At the tail of a drone frame we need one mount for the battery plug and the video antenna. It must give in a crash, and our printers only run rigid plastics.

It goes between two decks 25 mm apart, on two 5 mm posts at x = ±18. Measure y backward from the posts and z from the lower deck. The upper deck is 2 mm thick and ends at y = 4. Propellers sweep past, so stay within 35 mm of the centre line.

The XT90 socket needs a 22 × 11 mm opening and M2.5 screws 30 mm apart; pulling its plug takes 60 N. The SMA socket needs a 6.5 mm hole and M2 screws 12.2 mm apart. The T antenna has 4 mm legs, to be held 28 mm apart near y = 48; a hand may push there with 50 N. Plug and antenna must not get in each other's way. 400 a year.

It has to be soft, and soft filament is out, so I mould it in TPU of 95 Shore A. It is a shell open to the front and below, with a main wall of 3 mm and 1 degree of draft.

Two sleeves with 4.8 mm bores stretch over the 5 mm posts. The body is 25.2 mm high under the upper deck, so the decks squeeze it by 0.2 mm and it can't lift off.

The XT90 seat looks up at 55 degrees. Behind it, a narrow snout carries the SMA seat at 37 degrees, so plug and antenna spread apart as they leave. Two prongs, 2.5 mm thick and 5 mm high, run from the snout's side walls to closed rings. The 3.8 mm bores grip the 4 mm legs, and the prongs fold aside to slip over them or when pushed.

A side pin forms the rings. The five slanted round holes are drilled after moulding. The plug's pull and the push on a ring are still to be tested.

The model, in CadQuery:

```python
"""Tail holder. Without its holes, it is the moulding before drilling."""

import math
import cadquery as cq

BAY_H = 25
M2_HOLE = 2.2
M25_HOLE = 2.7
CORNER_R = 1.1  # at the corners of the XT90 opening
STANDOFF_D = 5
TAIL_POST = (18, 165.5)
HOLDER_DRAFT = 1
HOLDER_GRIP = 0.2  # the sleeves stretch over the standoffs by this much, and the decks squeeze them by as much
HOLDER_H, SLEEVE_BORE = BAY_H + HOLDER_GRIP, STANDOFF_D - HOLDER_GRIP
SLEEVE_D, SLEEVE_LEAD_IN = 9.4, 0.5
HOLDER_HALF_W, HOLDER_WALL, HOLDER_FOOT_Y, HOLDER_CORNER_R = 22.5, 3, 27.5, 6
BROW_Y, BROW_Z, BROW_LEAN = 5, 27.5, 18
BROW_W, BROW_RECESS = 37, 1.5  # its face lies back between the side walls
HOOD_Z, HOOD_LEAN = 36, 22
XT90_AT, XT90_LEAN = (17.5, 26.5), 55  # behind the brow; the plug leaves upward, away from the video antenna
XT90_SEAT, XT90_SIZE, XT90_SCREWS = (40, 15), (22, 11), 30  # XT90 panel plug
XT90_POCKET = 36.5  # room for its nuts
SNOUT_W, SNOUT_H, SNOUT_Y, SNOUT_LEAN, SNOUT_CHIN = 16, 18.5, 42.5, 37, 4
SNOUT_WALL, SNOUT_SIDE = 2, 2.5  # the side walls carry the fork
SMA_AT, SMA_HOLE, SMA_SCREWS = 14, 6.5, 12.2  # SMA two-hole flange socket, up the snout's face
FORK_X, FORK_T, FORK_H = 14, 2.5, 5  # the soft prongs fold aside to slip over the legs of a T antenna
FORK_ROOT_Y, FORK_KNEE_Y = (32.5, 37), (41.5, 43)  # a prong's outer and inner edge
RING_Y, RING_D, RING_BORE = 48, 8, 3.8  # grips a 4 mm leg


def both_sides(*points):
    return [(side * x, y) for x, y in points for side in (1, -1)]


def slope(angle):
    return math.tan(math.radians(angle))


def facing_back(y, z, lean):
    """A seat on the holder's centre line that looks back and up."""
    return cq.Plane(
        origin=(0, y, z),
        xDir=(-1, 0, 0),
        normal=(0, math.cos(math.radians(lean)), math.sin(math.radians(lean))),
    )


XT90_PLANE = facing_back(*XT90_AT, XT90_LEAN)
SMA_PLANE = facing_back(SNOUT_Y, 0, SNOUT_LEAN)
SEAT_HOLES = [  # seat, place on it, diameter, wall
    (SMA_PLANE, (0, SMA_AT), SMA_HOLE, SNOUT_WALL),
    *[(SMA_PLANE, (0, SMA_AT + way * SMA_SCREWS / 2), M2_HOLE, SNOUT_WALL) for way in (1, -1)],
    *[(XT90_PLANE, place, M25_HOLE, HOLDER_WALL) for place in both_sides((XT90_SCREWS / 2, 0))],
]


def on_xt90_seat(up, depth=0):
    """(y, z) of a point so far up the seat from its middle, and so deep under it."""
    point = XT90_PLANE.toWorldCoords((0, up, -depth))
    return point.y, point.z


def drafted(profile, width, draft=HOLDER_DRAFT):
    """A side profile (y, z) across the holder: this wide at the foot, and narrower upward by the draft."""
    foot, top = width / 2, width / 2 - HOOD_Z * slope(draft)
    slab = (
        cq.Workplane("XZ")
        .workplane(offset=-2 * RING_Y)
        .polyline([(foot, 0), (top, HOOD_Z), (-top, HOOD_Z), (-foot, 0)])
        .close()
        .extrude(4 * RING_Y)
    )
    return (
        cq.Workplane("YZ")
        .workplane(offset=-width)
        .polyline(profile)
        .close()
        .extrude(2 * width)
        .intersect(slab)
    )


def hood(wall):
    """The hood's outside, or its inside behind a wall; the back leans forward and has round corners."""
    sections = []
    for z in (0, HOOD_Z):
        half, back = HOLDER_HALF_W - wall - z * slope(HOLDER_DRAFT), HOLDER_FOOT_Y - wall - z * slope(HOOD_LEAN)
        section = (
            cq.Sketch()
            .polygon([(half, 0), (half, back), (-half, back), (-half, 0), (half, 0)])
            .vertices(">Y")
            .fillet(HOLDER_CORNER_R - wall)
        )
        sections.append(section.moved(cq.Location((0, 0, z))))
    return cq.Workplane("XY").placeSketch(*sections).loft(ruled=True)


def holder_room():
    """The room in the hood, under the XT90 seat and in the snout, open to the front and below."""
    (front_y, front_z), (back_y, back_z) = (on_xt90_seat(way * (XT90_SIZE[1] + 1) / 2, HOLDER_WALL) for way in (1, -1))
    ceiling = [(0, BROW_Z), (front_y, front_z), (back_y, back_z)]
    roof, face = SNOUT_H - SNOUT_WALL, SNOUT_Y - SNOUT_WALL / math.cos(math.radians(SNOUT_LEAN))
    throat = face - SNOUT_CHIN * slope(SNOUT_LEAN)
    return (
        hood(HOLDER_WALL)
        .intersect(drafted([(0, 0), *ceiling, (HOLDER_FOOT_Y, back_z), (HOLDER_FOOT_Y, 0)], 2 * HOLDER_HALF_W))
        .union(drafted([(0, 0), *ceiling, (back_y + back_z * slope(HOLDER_DRAFT), 0)], XT90_POCKET))
        .union(drafted([(0, 0), (0, roof), (face - roof * slope(SNOUT_LEAN), roof), (throat, SNOUT_CHIN),
                        (throat + SNOUT_CHIN * slope(HOLDER_DRAFT), 0)], SNOUT_W - 2 * SNOUT_SIDE))
    )


def holder_fork():
    """Two prongs from the snout's side walls, each ending in a ring."""
    root, outer, end = (SNOUT_W - SNOUT_SIDE) / 2, FORK_X + FORK_T / 2, RING_Y + RING_D
    prong = [(root, FORK_ROOT_Y[0]), (outer, FORK_KNEE_Y[0]), (outer, end),
             (outer - FORK_T, end), (outer - FORK_T, FORK_KNEE_Y[1]), (root, FORK_ROOT_Y[1])]
    ring_r = RING_D / 2
    neck_y = RING_Y - math.sqrt(ring_r**2 - (FORK_H - ring_r) ** 2)  # where the ring rises out of the prong
    side = (
        cq.Workplane("YZ")
        .moveTo(0, 0)
        .lineTo(RING_Y, 0)
        .threePointArc((RING_Y + ring_r, ring_r), (neck_y, FORK_H))
        .lineTo(0, FORK_H)
        .close()
        .moveTo(RING_Y, ring_r)
        .circle(RING_BORE / 2)
        .extrude(HOLDER_HALF_W)
    )
    return (
        cq.Workplane("XY")
        .polyline(prong)
        .close()
        .extrude(RING_D + 1, taper=HOLDER_DRAFT)
        .intersect(side)
        .mirror("YZ", union=True)
    )


holes = SEAT_HOLES

brow_top = BROW_Y + (HOOD_Z - BROW_Z) * slope(BROW_LEAN)
(top_y, top_z), (low_y, low_z) = (on_xt90_seat(way * XT90_SEAT[1] / 2) for way in (1, -1))
chin = SNOUT_Y - SNOUT_CHIN * slope(SNOUT_LEAN)
sleeves = both_sides((TAIL_POST[0], 0))

# Step for the top plate, and the brow above it
step = (
    cq.Workplane("YZ")
    .workplane(offset=-HOLDER_HALF_W)
    .polyline([(0, HOLDER_H), (BROW_Y, HOLDER_H), (BROW_Y, BROW_Z), (brow_top, HOOD_Z), (0, HOOD_Z)])
    .close()
    .extrude(2 * HOLDER_HALF_W)
)
holder = hood(0).cut(step)
holder = holder.cut(
    drafted([(0, HOLDER_H), (BROW_Y + BROW_RECESS, HOLDER_H), (BROW_Y + BROW_RECESS, BROW_Z), (brow_top + BROW_RECESS, HOOD_Z), (0, HOOD_Z)],
            BROW_W, -HOLDER_DRAFT)
)

# XT90 seat: its lower half stands out of the back wall, its upper half is sunk into it
holder = holder.union(
    drafted([(top_y, 0), (top_y, top_z), (low_y, low_z), (low_y + low_z * slope(HOLDER_DRAFT), 0)], XT90_SEAT[0])
)
holder = holder.cut(
    drafted([(top_y - (HOOD_Z - top_z) * slope(HOLDER_DRAFT), HOOD_Z), (top_y, top_z), (low_y, low_z), (low_y, HOOD_Z)],
            BROW_W, -HOLDER_DRAFT)
)

# Snout with the SMA seat
holder = holder.union(
    drafted([(top_y, 0), (top_y, SNOUT_H), (SNOUT_Y - SNOUT_H * slope(SNOUT_LEAN), SNOUT_H), (chin, SNOUT_CHIN),
             (chin + SNOUT_CHIN * slope(HOLDER_DRAFT), 0)], SNOUT_W)
)
holder = holder.union(holder_fork()).cut(holder_room())

opening = cq.Sketch().rect(*XT90_SIZE).vertices().fillet(CORNER_R)
holder = holder.cut(cq.Workplane(XT90_PLANE).placeSketch(opening).extrude(-HOLDER_WALL))
for seat, place, diameter, wall in holes:
    holder = holder.cut(cq.Workplane(seat).moveTo(*place).circle(diameter / 2).extrude(-wall))

# Sleeves for the tail standoffs; their bores grip, and have no draft
sleeve = cq.Solid.makeCone(SLEEVE_D / 2, SLEEVE_D / 2 - HOLDER_H * slope(HOLDER_DRAFT), HOLDER_H)
holder = (
    holder.union(cq.Workplane("XY").pushPoints(sleeves).eachpoint(lambda loc: sleeve.moved(loc)))
    .cut(cq.Workplane("XY").pushPoints(sleeves).circle(SLEEVE_BORE / 2).extrude(HOLDER_H))
    .faces("<Z")
    .edges(cq.selectors.RadiusNthSelector(0))
    .chamfer(SLEEVE_LEAD_IN)
)

result = holder
```
